- This is the moving hand of a robot wrist. It turns about the tilt axis and carries the last reducer, which turns the tool.
- Datum: wrist centre; x toward the tool, y along the tilt axis.
- Driven side, y = -61: reducer output with spigot 60, 10 M10 on 102 and two 12 mm pins on the same circle.
- Free side, y = 61: bearing 95 outside × 10, then a seal 90 × 8 further in.
- Tool reducer: flange 160 at x = 178, body 120 across reaching back to x = 116, 12 M6 on 144 fitted from behind, two 8 mm pins on 145.
- Gear cartridge seat at x = 74: bore 75, flange 100, 4 M5 on 86.
- Room: 134 across round the tilt axis; round the stem 122, growing to 125 at x = 96.
- Load: 220 kg at x = 490; 3 kNm drive peak about y.
- Greased inside, IP54. 400 a year.

A barrel across the tilt axis and a stem toward the tool follow directly from the two joints. I cast them as one piece of ductile iron, parted through both axes, with one core for the gear room and a ring core round the flare. The seats are then bored.

The barrel is 128 mm across, 3 mm clear of its neighbour all round. The stem grows from 116 to 120 mm, then flares to 160 for the tool reducer.

The M6 screws come from behind, so twelve flutes in the flare make way for their heads and the key. They leave a 14 mm flange. They point 15 to 75° away from the mould's draw and would lock in it, so the ring core forms them, and with them the raised pad for the tool joint's gauge hole. Between each flute and the 120 mm reducer bore stand 5.5 mm of iron. Counting only the metal inside the flutes, the section modulus is 65,300 mm³. The payload gives 0.81 kNm there, or 12 MPa, and even the full 3 kNm peak gives 46 MPa.

Two plugged holes, above and below, fill and drain the gear room. Reamed gauge holes mark the zero of both joints.

The model, in FreeCAD:

```python
"""Tilt housing."""

import math
import FreeCAD as App
import Part
from FreeCAD import Vector

LEAD_IN = 0.8
PILOT_PLAY = 0.02
LIGHT_PRESS = 0.01
PITCH = {3: 0.5, 4: 0.7, 5: 0.8, 6: 1, 8: 1.25, 10: 1.5, 12: 1.75, 16: 2, 20: 2.5}
PLUG_THREAD = 10
PLUG_PITCH = 1
GAUGE_D = 6
GAUGE_DEEP = 6
CASE_DOWEL_D, CASE_DOWEL_LENGTH, CARRIER_DOWEL_D, CARRIER_DOWEL_LENGTH = 8, 24, 12, 32
TILT_REDUCER_WAYS = 44
TWIST_REDUCER_LENGTH, TWIST_REDUCER_BACK = 96, 120
WAY_D = 8
BARREL_D, BARREL_HALF, STEM_D, STEM_END, TWIST_FROM, TWIST_FACE = 128, 61, 120, 100, 132, 178
TWIST_CARRIER = 212
TWIST_PAD_ANGLE, TWIST_PAD_AT, TWIST_PAD_OUT = 30, 148, 86
TOOL_D = 160
CARTRIDGE_D = 75
CARTRIDGE_SEAT = 74
CARTRIDGE_FLANGE = 100
CARTRIDGE_CIRCLE = 86
TILT_BEARING_OUTER, TILT_BEARING_WIDE = 95, 10
TILT_SEAL_OUTER, TILT_SEAL_WIDE = 90, 8


def polar(radius, angle, centre=Vector(0, 0, 0)):
    return centre + Vector(radius * math.cos(math.radians(angle)), radius * math.sin(math.radians(angle)), 0)


def circle_of(d, count, start=0):
    return [polar(d / 2, start + 360 * k / count) for k in range(count)]


def mirrored(x, y):
    return [(x, y), (-x, y), (-x, -y), (x, -y)]


def plane(origin, x_dir, z_dir):
    return App.Placement(origin, App.Rotation(x_dir, z_dir.cross(x_dir), z_dir, "ZXY"))


def up(x, y, z):
    return plane(Vector(x, y, z), Vector(1, 0, 0), Vector(0, 0, 1))


def down(x, y, z):
    return plane(Vector(x, y, z), Vector(1, 0, 0), Vector(0, 0, -1))


def left(x, y, z):
    return plane(Vector(x, y, z), Vector(1, 0, 0), Vector(0, 1, 0))


def right(x, y, z):
    return plane(Vector(x, y, z), Vector(1, 0, 0), Vector(0, -1, 0))


def ahead(x, y, z):
    return plane(Vector(x, y, z), Vector(0, 1, 0), Vector(1, 0, 0))


def behind(x, y, z):
    return plane(Vector(x, y, z), Vector(0, 1, 0), Vector(-1, 0, 0))


def rounded(corners):
    """A face from corners (u, v) or (u, v, radius)."""
    points = [Vector(c[0], c[1], 0) for c in corners]
    bends = []
    for k, corner in enumerate(corners):
        p = points[k]
        if len(corner) > 2:
            radius = corner[2]
            before = (points[k - 1] - p).normalize()
            after = (points[(k + 1) % len(points)] - p).normalize()
            half = before.getAngle(after) / 2
            middle = (before + after).normalize()
            reach = radius / math.tan(half)
            bends.append((p + before * reach, p + middle * (radius / math.sin(half) - radius), p + after * reach))
        else:
            bends.append((p, p, p))
    edges = []
    for corner, bend, following in zip(corners, bends, bends[1:] + bends[:1]):
        if len(corner) > 2:
            edges.append(Part.Arc(*bend).toShape())
        edges.append(Part.LineSegment(bend[2], following[0]).toShape())
    return Part.Face(Part.Wire(edges))


def belt(circles):
    """A face whose outline runs anticlockwise round circles (u, v, radius)."""
    spans, edges = [], []
    for (u0, v0, r0), (u1, v1, r1) in zip(circles, circles[1:] + circles[:1]):
        out = math.degrees(math.atan2(v1 - v0, u1 - u0) - math.acos((r0 - r1) / math.hypot(u1 - u0, v1 - v0)))
        spans.append((polar(r0, out, Vector(u0, v0, 0)), polar(r1, out, Vector(u1, v1, 0)), out))
    for (u, v, r), before, after in zip(circles, spans[-1:] + spans, spans):
        turn = (after[2] - before[2]) % 360
        edges.append(Part.Arc(before[1], polar(r, before[2] + turn / 2, Vector(u, v, 0)), after[0]).toShape())
        edges.append(Part.LineSegment(after[0], after[1]).toShape())
    return Part.Face(Part.Wire(edges))


def slab(outline, face, thick):
    """The outline laid on the face and extruded along its normal."""
    return outline.extrude(Vector(0, 0, thick)).transformed(face.toMatrix())


def turned(profile, face=App.Placement()):
    """A solid of revolution about the face's normal, from corners (diameter, height) or (diameter, height, radius)."""
    section = rounded([(c[0] / 2, *c[1:]) for c in profile]).rotated(Vector(0, 0, 0), Vector(1, 0, 0), 90)
    return section.revolve(Vector(0, 0, 0), Vector(0, 0, 1), 360).transformed(face.toMatrix())


def holes(face, spots, profile):
    hole = turned(profile)
    return [hole.transformed((face * App.Placement(spot, App.Rotation())).toMatrix()) for spot in spots]


def bored(face, steps):
    """Steps (diameter, depth), each with a lead-in."""
    profile, top = [(0, 0)], 0
    for d, depth in steps:
        profile += [(d + 2 * LEAD_IN, -top), (d, -top - LEAD_IN), (d, -depth)]
        top = depth
    return turned(profile + [(0, -top)], face)


def tapped(face, spots, m, depth, pitch=None):
    pitch = pitch or PITCH[m]
    core, end = m - pitch, depth + 3 * pitch
    return holes(face, spots, [(0, 0), (m, 0), (m, -depth), (core, -depth), (core, -end), (0, -end)])


def drilled(face, spots, d, depth, head, sink):
    """Clearance holes for screws, counterbored by sink."""
    return holes(face, spots, [(0, 0), (head, 0), (head, -sink), (d, -sink), (d, -depth), (0, -depth)])


def reamed(face, spots, d, depth):
    core, end = d - 0.08, depth + 2
    return holes(face, spots, [(0, 0), (d, 0), (d, -depth), (core, -depth), (core, -end), (0, -end)])


def pilot(d, depth):
    """A step of a bore that centres a bought unit's spigot."""
    return d + PILOT_PLAY, depth


def plugged(face, spots, wall):
    return tapped(face, spots, PLUG_THREAD, wall + 1, PLUG_PITCH)  # to fill and drain a grease room


def gauge_face(face, radius, angle):
    """Square to the face's normal. Each axis is mastered with a gauge, whose two pins enter such a hole on either side of the joint at zero."""
    spot = face.multVec(polar(radius, angle))
    return plane(spot, face.Rotation.multVec(Vector(0, 0, 1)), (spot - face.Base).normalize())


TILT_CARRIER_SPOTS = circle_of(102, 12, 15)[1:-1]
TWIST_CASE_SPOTS = circle_of(144, 12, 15)
TILT_DOWELS = [polar(51, a) for a in (-15, 15)]
TWIST_DOWELS = circle_of(145, 2, 90)
CARTRIDGE_SPOTS = circle_of(CARTRIDGE_CIRCLE, 4, 45)
TILT_GAUGE = 90
TWIST_FLANGE, TWIST_HOLE, TWIST_SEAT, TWIST_SEAT_DEEP = 14, 7, 10.6, 1  # each screw's head lies on a seat that is faced through its hole, ISO 273 coarse
TWIST_HOLES_FACE = behind(TWIST_FACE - TWIST_FLANGE, 0, 0)
TWIST_GAUGE_FACE = gauge_face(ahead(TWIST_PAD_AT, 0, 0), TWIST_PAD_OUT, TWIST_PAD_ANGLE)


def tilt_housing_casting():
    housing = turned([(0, -BARREL_HALF), (BARREL_D, -BARREL_HALF, 3), (BARREL_D, BARREL_HALF, 3), (0, BARREL_HALF)], left(0, 0, 0))
    stem = turned([(0, 0), (STEM_D - 4, 0), (STEM_D, STEM_END, 20), (TOOL_D, TWIST_FROM, 14), (TOOL_D, TWIST_FACE), (0, TWIST_FACE)], ahead(0, 0, 0))
    housing = housing.fuse(stem).removeSplitter()
    flute = belt([(72, 0, 6.5), (90, 0, 8)])
    flutes = [slab(flute, TWIST_HOLES_FACE * App.Placement(Vector(0, 0, 0), App.Rotation(Vector(0, 0, 1), a)), 70) for a in range(15, 360, 30)]
    housing = housing.cut(flutes).removeSplitter()  # flutes for the screws
    pad = slab(rounded([(*c, 4) for c in mirrored(14, 10)]), TWIST_GAUGE_FACE, -12)
    housing = housing.fuse(pad).removeSplitter()
    room = turned([(0, -39), (78, -39, 8), (78, BARREL_HALF + 5), (0, BARREL_HALF + 5)], left(0, 0, 0))
    housing = housing.cut(room).removeSplitter()  # room for the mitres
    throat = turned([(0, 0), (76, 0), (76, 39), (CARTRIDGE_D - 6, 42), (0, 42)], ahead(0, 0, 0))
    return housing.cut(throat).removeSplitter()


TILT_SPIGOT = 60
TILT_HOUSING_FEATURES = [
    # into the mitres' room, which is open to the tilt reducer
    *plugged(up(0, 0, BARREL_D / 2), [Vector(0, 0, 0)], BARREL_D / 2 - 38),
    *plugged(down(0, 0, -BARREL_D / 2), [Vector(0, 0, 0)], BARREL_D / 2 - 38),
    *reamed(gauge_face(right(0, 14 - BARREL_HALF, 0), BARREL_D / 2, TILT_GAUGE), [Vector(0, 0, 0)], GAUGE_D, GAUGE_DEEP),
    *reamed(TWIST_GAUGE_FACE, [Vector(0, 0, 0)], GAUGE_D, GAUGE_DEEP),
    bored(left(0, BARREL_HALF, 0), [(TILT_BEARING_OUTER - LIGHT_PRESS, TILT_BEARING_WIDE), (TILT_SEAL_OUTER, TILT_BEARING_WIDE + TILT_SEAL_WIDE + 0.5)]),
    bored(right(0, -BARREL_HALF, 0), [pilot(TILT_SPIGOT, 5), (TILT_REDUCER_WAYS + WAY_D, BARREL_HALF - 38)]),
    *tapped(right(0, -BARREL_HALF, 0), TILT_CARRIER_SPOTS, 10, 21),
    *reamed(right(0, -BARREL_HALF, 0), TILT_DOWELS, CARRIER_DOWEL_D, CARRIER_DOWEL_LENGTH / 2 + 1),
    *reamed(ahead(TWIST_FACE, 0, 0), TWIST_DOWELS, CASE_DOWEL_D, CASE_DOWEL_LENGTH / 2),
    bored(ahead(TWIST_FACE, 0, 0), [pilot(TWIST_REDUCER_BACK, TWIST_FACE - TWIST_CARRIER + TWIST_REDUCER_LENGTH + 2), (CARTRIDGE_FLANGE + 1, TWIST_FACE - CARTRIDGE_SEAT), (CARTRIDGE_D, TWIST_FACE - 38)]),
    *tapped(ahead(CARTRIDGE_SEAT, 0, 0), CARTRIDGE_SPOTS, 5, 12),
    *drilled(TWIST_HOLES_FACE, TWIST_CASE_SPOTS, TWIST_HOLE, TWIST_FLANGE + 1, TWIST_SEAT, TWIST_SEAT_DEEP),
]
blank = tilt_housing_casting()

result = blank.cut(TILT_HOUSING_FEATURES).removeSplitter()
Part.show(result)
```
